- Anchors a linear guide rail to the slotted face of an aluminium lift mast.
- The rail is 930 mm long, with sixteen M4 screws at 60 mm pitch, the first 15 mm from its end.
- Datum: the mast's face. The screws reach 10.3 mm below it.
- The slot's mouth is 8.2 mm wide between lips 3 mm thick. Behind them it opens to 24 mm, narrowing toward a floor 13.5 mm down. It is open at the mast's ends.
- The guide blocks pull the rail off the mast with up to 250 N each.
- The rail is aligned to a straightedge, so the anchorage must allow small shifts before tightening.
- Humid air; two per machine, 120 a year.

Sixteen loose nuts would hold the rail, but each would have to be found under its hole. One bar with all sixteen threads slides in from the mast's end and lines up at once. It is still free to move with the rail until the screws are tight.

It is bright mild steel flat, 15 × 5 mm, sawn to the rail's 930 mm, then drilled and tapped in a jig. Steel threads stand repeated tightening in M4 better than aluminium ones, and zinc plating deals with the damp.

The 15 mm width bears on both lips, about 3.4 mm each side of the mouth, and fits the slot where it narrows. The 5 mm thickness gives 1.25 diameters of thread. It occupies 3 to 8 mm below the mast's face, so each screw passes right through and still stops 3.2 mm short of the floor.

The model, in CadQuery:

```python
"""Z nut bar. It lies along x; its top, on z = 0, bears on the slot's lips, 3 mm below the mast's face."""

import cadquery as cq

NUT_BAR_W, NUT_BAR_T = 15, {4: 5, 5: 5, 6: 6}  # thickness by thread
GUIDE_PITCH = 60
Z_RAIL_L = 930

length = Z_RAIL_L
size = 4

# Threads at their major diameter.
result = (
    cq.Workplane("XY", origin=(0, 0, -NUT_BAR_T[size]))
    .box(length, NUT_BAR_W, NUT_BAR_T[size], centered=(True, True, False))
    .faces(">Z")
    .workplane()
    .rarray(GUIDE_PITCH, 1, 16, 1)
    .hole(size)
)
```
